On a foil dispenser a thumb pushes a small cutter sideways along the front, and this part is its grip, blade cover and shoe that flattens the foil. From the middle of the guide slot, at the case's front plane, a runner's neck 20 mm wide and 5.4 mm high stands 1 mm out, with two 2.2 mm tapping screws 7 mm either side that reach 8.6 mm out; the door's flat front ends 29 mm down, and the grooved foil rail continues in the same plane to 38 mm down, then curves back at a radius of 34 mm. A blade carrier 22 mm wide and 2.5 mm thick, with a 4 mm peg 5.3 mm out, must be held 42.9 mm down and reaches 15.3 mm out; the whole may stand 40 mm proud, is pushed with up to 5 N either way, and is needed 100,000 times a year.

The cap has to span from the slot to below the blade, so it is 57 mm high; 28 mm of width covers the carrier. I mould it in ABS as a 2 mm shell with 3° of draft, open at the back, so the tool needs no slides.

The front stands 19 mm out at the bottom, enough to house the carrier, and curves back 8.7 mm toward the top.

Inside, two 4.6 mm bosses with 1.8 mm pilots take 7.6 mm of screw. Ribs 1.2 mm thick brace them and form a slot where the carrier is bonded, with a shelf that keeps the blade on its peg.

The rim runs 0.15 mm off the door. Over the rail it stands off 0.6 mm for the foil, and opens further toward both sides, so it leads the sheet in whichever way it is pushed. Where the rail curves back the gap grows, to about 3.5 mm at the cap's lower end. A shallow line outlines a panel on the face.

The part in CadQuery (millimetres):

```python
"""Foil cap."""

from math import radians, tan
import cadquery as cq

HEIGHT = 160
DEPTH = 70
DRAFT = 0.5
PLAY = 0.3
SLOT, EDGE, CHIN, BLADE = 72, 43, 20.5, (-75.3, 29.1)
CAP_W, CAP_DEPTH, CAP_LEAN, CAP_TOP, CAP_DRAFT = 28, 19, 8.5, 5.5, 3
CAP_CORNER, CAP_EDGE, PANEL_W, PANEL_R, PANEL_MARGIN, PANEL_LINE, PANEL_DEPTH = 3.5, 2.5, 19.5, 1.5, 3, 0.7, 0.5
CAP_WALL, CAP_RIB_T, BOSS_X, BOSS_D = 2, 1.2, 7, 4.6
BOSSES = [(-BOSS_X, 0), (BOSS_X, 0)]
CAP_RELIEF, CAP_LEAD, CAP_RAMP = 0.6, 1.2, 4  # over the rail the rim stands off, and leads the sheet in under it
PILOT_D = 1.8
NECK_IN = 1
SLIDE_PLAY = 0.15
HOLDER_T = 2
HOLDER_FRONT = 10
PEG_D = 4
BLADE_T = 0.4
BLADE_PLAY = 0.1

bottom, blade, peg = CHIN - SLOT, BLADE[1] - SLOT, -DEPTH - BLADE[0]
height, middle = CAP_TOP - bottom, (bottom + CAP_TOP) / 2
holder, shelf = blade + HOLDER_T + BLADE_PLAY, blade - BLADE_T - BLADE_PLAY


def rounded(width, height, radius):
    """A rectangle with rounded corners."""
    return cq.Sketch().rect(width, height).vertices().fillet(radius).reset()


def cap_form(inset=0):
    """A cap's outer body, or the same so far inside it; it reaches 4 behind the case's front."""
    flare = 4 * tan(radians(CAP_DRAFT)) - inset
    radius = height**2 / (2 * CAP_LEAN)
    front = (
        cq.Workplane("YZ")
        .center(radius - CAP_DEPTH, bottom)
        .circle(radius - inset)
        .extrude(CAP_W, both=True)
    )
    return (
        cq.Workplane("XZ", origin=(0, 4, middle))
        .placeSketch(rounded(CAP_W + 2 * flare, height + 2 * flare, CAP_CORNER + 1 + flare))
        .extrude(CAP_DEPTH + 5, taper=CAP_DRAFT)
        .intersect(front)
        .faces("<Y")
        .edges()
        .fillet(CAP_EDGE - inset)
    )


def cap_seat():
    """The flap with running play, and the rail with room for the sheet, as the cap's rim finds them."""
    flap = (
        cq.Workplane("XY")
        .box(4 * CAP_W, DEPTH + SLIDE_PLAY, 2 * HEIGHT, centered=(True, False, True))
        .translate((0, -SLIDE_PLAY, 0))
    )
    side, lead = CAP_W / 2 + 0.5, -CAP_RELIEF - CAP_LEAD
    rail = (
        cq.Workplane("XY", origin=(0, 0, EDGE - SLOT))
        .polyline([
            (side - CAP_RAMP, -CAP_RELIEF), (side, lead), (2 * CAP_W, lead), (2 * CAP_W, 0),
            (-2 * CAP_W, 0), (-2 * CAP_W, lead), (-side, lead), (CAP_RAMP - side, -CAP_RELIEF),
        ])
        .close()
        .extrude(-CAP_W * 2)
    )
    return flap.union(rail)


# ribs, screw bosses and a shelf that keeps the blade on its holder
neck = cq.Workplane("XZ", origin=(0, -NECK_IN, 0))
uprights = (
    neck.pushPoints([(x, middle) for x, _ in BOSSES])
    .rect(CAP_RIB_T, height)
    .extrude(CAP_DEPTH, taper=-DRAFT)
)
bosses = neck.pushPoints(BOSSES).circle(BOSS_D / 2).extrude(CAP_DEPTH, taper=-DRAFT)
ledge = (
    neck.center(0, shelf - CAP_RIB_T / 2)
    .rect(CAP_W, CAP_RIB_T)
    .extrude(CAP_DEPTH, taper=-DRAFT)
)
pilots = neck.pushPoints(BOSSES).circle(PILOT_D / 2).extrude(CAP_DEPTH, taper=DRAFT)

# slot for the blade holder
holder_slot = (
    cq.Workplane("XZ", origin=(0, -peg - HOLDER_FRONT, (holder + shelf) / 2))
    .rect(CAP_W, holder - shelf)
    .extrude(-CAP_DEPTH, taper=-DRAFT)
)

# notch for its peg
notch_end = shelf - 2 * CAP_RIB_T
peg_notch = (
    cq.Workplane("XZ", origin=(0, -peg - PEG_D / 2 - PLAY, (holder + notch_end) / 2))
    .rect(PEG_D + 0.4, holder - notch_end)
    .extrude(-CAP_DEPTH, taper=-DRAFT)
)
ribs = uprights.union(bosses).union(ledge).cut(pilots).cut(holder_slot).cut(peg_notch)

# line round the panel
panel = cq.Workplane("XZ", origin=(0, -CAP_DEPTH / 4, middle))
panel_h = height - 2 * PANEL_MARGIN
line = (
    panel.placeSketch(rounded(PANEL_W, panel_h, PANEL_R))
    .extrude(CAP_DEPTH)
    .cut(
        panel.placeSketch(rounded(PANEL_W - 2 * PANEL_LINE, panel_h - 2 * PANEL_LINE, PANEL_R - PANEL_LINE))
        .extrude(CAP_DEPTH)
    )
    .cut(cap_form(PANEL_DEPTH))
)

result = cap_form().cut(cap_form(CAP_WALL).cut(ribs)).cut(cap_seat()).cut(line)
```
